Four posts tie the deck of a small inspection robot to the floor of its sheet-metal tray. The tray's floor and the deck's underside are 49.06 mm apart, and the deck must also rest on the tray's walls at that same height. An M3 × 8 screw enters each end on the post's axis: one through the 2.28 mm floor, the other countersunk in the 2.66 mm deck. A hand leaning centrally on the camera's mount, which overhangs the front wall, pulls up to 25 N on a post. The corner of a circuit board comes within 4.7 mm of one post's axis. The inside of the tray is dry to damp, and 400 posts are needed a year.

The length matters most: a long post would lift the deck off the walls, and a short one would bend it. So the post is 49.06 mm between faced ends.

I take 8 mm round bar in 6061 aluminium. It passes the board's corner with 0.7 mm to spare and leaves 2.5 mm of wall round an M3 thread. The 25 N pull is trivial for that section.

Each end is tapped 8 mm deep in a hole drilled 10 mm deep. The screws reach in 5.7 mm at the floor and 5.3 mm at the deck, so neither bottoms. Both ends are the same, so a post cannot go in upside down. The bar is sawn, then faced, chamfered 0.4 mm and tapped on the lathe. The outside stays as drawn.

CAD program (CadQuery, mm):

```python
"""Deck post."""

import cadquery as cq

SHEET = 2.66
TRAY_T = 2.28
TRAY_Z = 26
DECK_Z = 80
FLOOR_Z, RIM_Z = TRAY_Z + TRAY_T, DECK_Z - SHEET
POST_D, POST_THREAD = 8, 8
POST_L = RIM_Z - FLOOR_Z

post = cq.Workplane("XY").circle(POST_D / 2).extrude(POST_L)
post = post.edges("%CIRCLE").chamfer(0.4)
for face in (">Z", "<Z"):
    post = post.faces(face).workplane().circle(1.5).cutBlind(-POST_THREAD)
    post = post.faces(face).workplane().circle(1.25).cutBlind(-(POST_THREAD + 2))

result = post
```
